- The bar by which one person swings the blade arm of a sheet metal shear.
- It sits in two lugs on the arm, each 32 mm long with a 28 bore. Measured from the middle of the first lug, the second is at 303 and the hand pulls at 691. Each lug has an M8 thread square to the bore for fixing the bar.
- The floor space lets the bar end anywhere up to 950.
- Load across the bar, at the hand: 800 N steadily. For occasional 2 mm sheet the operator throws in body weight, and the far end of the cut takes 3.8 kN.
- Bare, often oily hands; unheated workshop; decades of use.
- 300 a year.

The rare heavy cut sets the material. The hand pulls 691 - 319 = 372 mm outside the last lug. In a bar of 27.9 diameter, 800 N gives 800 x 372 / 2130 = 140 MPa, but 3.8 kN gives 660 MPa. Mild steel would stay bent after the first such cut. Tempered 42CrMo4 yields at about 750 MPa in this size.

The bar is ground to 27.9, so it slides into the 28 bores with little play. It is 813 long, and the last 135 are turned to a grip: a 16 mm neck, a swell of 22 to fill the palm, and a rounded end. The middle of the grip lies where the hand is meant to pull. The neck is no weaker than the bar: 800 N acts only 67 mm from it, which makes 800 x 67 / 402 = 133 MPa.

Chrome plating keeps the bare steel smooth and free of rust. A 5 mm cross hole lies near the inner end.

The part in CadQuery (millimetres):

```python
"""Handle. Origin: in its inner end; z runs toward the grip, and the middle of the first lug lies at z = 54."""

import math

import cadquery as cq

HANDLE_D, HANDLE_L, HANDLE_SHOULDER = 28, 813, 678
HANDLE_BAR_D, HANDLE_HOLE_D, HANDLE_HOLE_Z = HANDLE_D - 0.1, 5, 10
GRIP_NECK, GRIP_SWELL, GRIP_TIP, GRIP_SWELL_Z = 16, 22, 11, HANDLE_SHOULDER + 55


def handle_section():
    bar, tip = HANDLE_BAR_D / 2, GRIP_TIP / 2
    mid = tip * math.sqrt(0.5)
    return (
        cq.Workplane("XZ")
        .moveTo(0, 0)
        .lineTo(bar - 2, 0)
        .lineTo(bar, 2)
        .lineTo(bar, HANDLE_SHOULDER - 4)
        .lineTo(GRIP_NECK / 2, HANDLE_SHOULDER)
        .threePointArc((GRIP_SWELL / 2, GRIP_SWELL_Z), (tip, HANDLE_L - tip))
        .threePointArc((mid, HANDLE_L - tip + mid), (0, HANDLE_L))
        .close()
    )


hole = (
    cq.Workplane("XZ", origin=(0, 0, HANDLE_HOLE_Z))
    .circle(HANDLE_HOLE_D / 2)
    .extrude(HANDLE_D / 2, both=True)
)
handle = handle_section().revolve(360, (0, 0), (0, 1)).cut(hole)

result = handle
```
